The fixed jaw of a panel gripper needs a threaded seat for its adjustable tip, 500 a year. All sizes are from the tip's axis. The seat is carried on the front face of a tempered alloy steel lever, which is 11.5 mm wide and reaches 6 mm above and below the axis, with a 7 mm clearance hole behind the thread. The tip has a 1/4-28 UNF shank and is locked from the front by a nut 11.1 mm across flats. It is pushed straight back with 500 N, while the panel hangs 75 N on its point, 27 mm ahead of the lever's face. The panel's flat passes 9 mm below the axis. Oil and grit are normal.

The thrust of 500 N goes straight back into the lever, so the joint has to carry only the panel's 75 × 27 = 2 N m. A fillet weld does that, and S355 welds readily to the tempered lever once that is preheated. The block is a plain outline, cut by laser from 10 mm plate.

A groove 1 mm deep and 11.6 mm wide in its back fits over the 11.5 mm lever. It centres the thread sideways for welding, and still leaves 9 mm of thread. The block is 19 mm wide, so it stands out 3.75 mm on each side of the lever and gives the weld a corner to lie in. Its height is the lever's own 12 mm, which keeps it 3 mm off the panel and backs nearly the whole nut.

I tap the thread after welding, so that heat can't pull it out of shape.

The part in CadQuery (millimetres):

```python
"""Tip seat. The fixed tip's block; the origin lies on the grip line."""

import cadquery as cq

BODY_H = 46
EDGE = 0.3
SOLE_W = 11.5
SEAT_W = 19
SEAT_T = 10
SEAT_TOP = -11
SEAT_BOTTOM = -23
SEAT_R = 3.5
SEAT_GROOVE, SEAT_GROOVE_W = 1, SOLE_W + 0.1  # locates the seat on the lever for welding
TIP_H = -17
TIP_D = 6.35
BASE = (True, True, False)

seat = (
    cq.Workplane("XY")
    .center(0, (SEAT_TOP + SEAT_BOTTOM) / 2 - TIP_H)
    .rect(SEAT_W, SEAT_TOP - SEAT_BOTTOM)
    .extrude(SEAT_T)
    .edges("|Z and <Y").fillet(1)
    .edges("|Z and >Y").fillet(SEAT_R)
    .cut(cq.Workplane("XY").box(SEAT_GROOVE_W, BODY_H, SEAT_GROOVE, centered=BASE))
    .faces(">Z").workplane(origin=(0, 0, SEAT_T))
    .cskHole(TIP_D, TIP_D + 2 * EDGE, 90)
)

result = seat
```
